Hot gas runs under a stove's oven and rises beside it to the chimney. This piece forms the floor and left end of that space. Measure x from the stove's middle, y back from its front posts, z from the floor.

Given:
- front and back walls at y 29.5 and 400, reaching down to z 455; firebox wall at x 97
- oven underside at z 536.5, its left side at x −346.5; the deck over it begins at x −347.5
- two dividers stand on the floor, 167 mm apart
- a flue collar, 119 outside and 116 inside, meets the end wall at y 210, z 730; a bypass plate meets that wall with its underside at z 782
- four supports meet the wall's outside at x −409, each carrying 139 N
- the cooking top's gasket lies at z 835; its opening begins at x −382 and spans y 65 to 375; one M5 screw at x −389, y 220

Needed: at least 100 cm² between the dividers and as much in the two outer passages together, gas-tight at up to 500 °C, 2,000 a year.

Floor and end wall are one L of 1.5 mm DC01, laser cut and bent, so the low corner where soot collects has no seam. The piece is welded to its neighbours and gets stove paint.

The floor's top is at z 465. Under the oven that leaves 71.5 mm, and 71.5 × 167 gives 119 cm² between the dividers. The wall's inner face at x −407.5 leaves 60 mm beside the deck, the narrowest place. That gives 100 cm² between the dividers and 120 cm² in the two outer passages together.

At the top a 27 mm flange turns inwards for the gasket. It is only 310 mm long, as long as the opening, and the front and back walls close the corners. A 1.5 mm relief at each end lets it bend; both are welded shut. A 7 mm hole takes the weld nut's pilot.

The outlet matches the collar's 116 mm bore. Its top is cut flat at z 780.5 to stay below the bypass plate, and 103 cm² remains.

The part in CadQuery (millimetres):

```python
"""Flue casing. x and z are measured as in the brief; y = 0 is the middle of the cooking top's opening, 220 back from the front posts."""

import cadquery as cq

SHEET = 1.5
PLATE = 5
NUT_HOLE = 7
GASKET_SET = 1.5
WIDTH = 894
HEIGHT = 855
HOB_ROPE_SET = 12
BODY_TOP = HEIGHT - PLATE - HOB_ROPE_SET - SHEET
FRONT = 13
SIDE_BAR = 35
LEDGE = 30
HOB_HALF = WIDTH / 2 - SIDE_BAR
HOB_DEPTH = 370
HOB_Y = 220
MOUTH_X, MOUTH_Y = HOB_HALF - LEDGE, HOB_DEPTH / 2 - LEDGE  # half the opening under the hotplates
SCREW_IN = 7  # from the opening's edge
STAND_OFF = 15
CORE_FACE = FRONT + STAND_OFF
CORE_FRONT = CORE_FACE + SHEET
CORE_BACK = 400
CORE_HALF = 409
CORE_TOP = BODY_TOP - GASKET_SET
FLUE_FLOOR = 465
FIRE_X = 253
FIRE_HALF = CORE_HALF - FIRE_X
FIRE_LEFT = FIRE_X - FIRE_HALF
FLUE_Y, FLUE_Z, PIPE = 210, 730, 120  # the bore of 120 mm stove pipe to DIN 1298
SPIGOT_D = PIPE - 1
ROD_Z = 795
ROD_RISE = 10
SEAT_Z = ROD_Z - ROD_RISE - SHEET


def folded(start, end, outer, inner, t):
    """Sheet with one bend, from start to end along -Y; outer and inner are its faces' end, corner and end in XZ."""
    sheet = (
        cq.Workplane("XZ")
        .workplane(offset=start)
        .polyline([*outer, *inner[::-1]])
        .close()
        .extrude(end - start)
    )
    for (x, z), radius in ((outer[1], 2 * t), (inner[1], t)):
        sheet = sheet.edges("|Y").edges(cq.selectors.NearestToPointSelector((x, 0, z))).fillet(radius)
    return sheet


# floor and wall
casing = folded(
    HOB_Y - CORE_BACK,
    HOB_Y - CORE_FRONT,
    [(FIRE_LEFT, FLUE_FLOOR - SHEET), (-CORE_HALF, FLUE_FLOOR - SHEET), (-CORE_HALF, CORE_TOP)],
    [(FIRE_LEFT, FLUE_FLOOR), (-CORE_HALF + SHEET, FLUE_FLOOR), (-CORE_HALF + SHEET, CORE_TOP)],
    SHEET,
)

# a top flange between two reliefs, which are welded shut
casing = casing.cut(
    cq.Workplane("XY", origin=(-CORE_HALF, 0, CORE_TOP)).box(2 * SHEET, 2 * (MOUTH_Y + SHEET), 6 * SHEET)
)
flange = folded(
    -MOUTH_Y,
    MOUTH_Y,
    [(-CORE_HALF, CORE_TOP - 10), (-CORE_HALF, CORE_TOP), (-MOUTH_X, CORE_TOP)],
    [(-CORE_HALF + SHEET, CORE_TOP - 10), (-CORE_HALF + SHEET, CORE_TOP - SHEET), (-MOUTH_X, CORE_TOP - SHEET)],
    SHEET,
)
casing = casing.union(flange).cut(
    cq.Workplane("XY", origin=(-MOUTH_X - SCREW_IN, 0, CORE_TOP)).circle(NUT_HOLE / 2).extrude(-5)
)

outlet = (
    cq.Workplane("YZ", origin=(-CORE_HALF, FLUE_Y - HOB_Y, FLUE_Z))
    .circle(SPIGOT_D / 2 - SHEET)
    .extrude(SHEET)
    .cut(  # the outlet stays under the bypass seat
        cq.Workplane("XY", origin=(-CORE_HALF, FLUE_Y - HOB_Y, SEAT_Z - 2 * SHEET))
        .box(4 * SHEET, 2 * PIPE, PIPE, centered=(True, True, False))
    )
)

result = casing.cut(outlet)
```
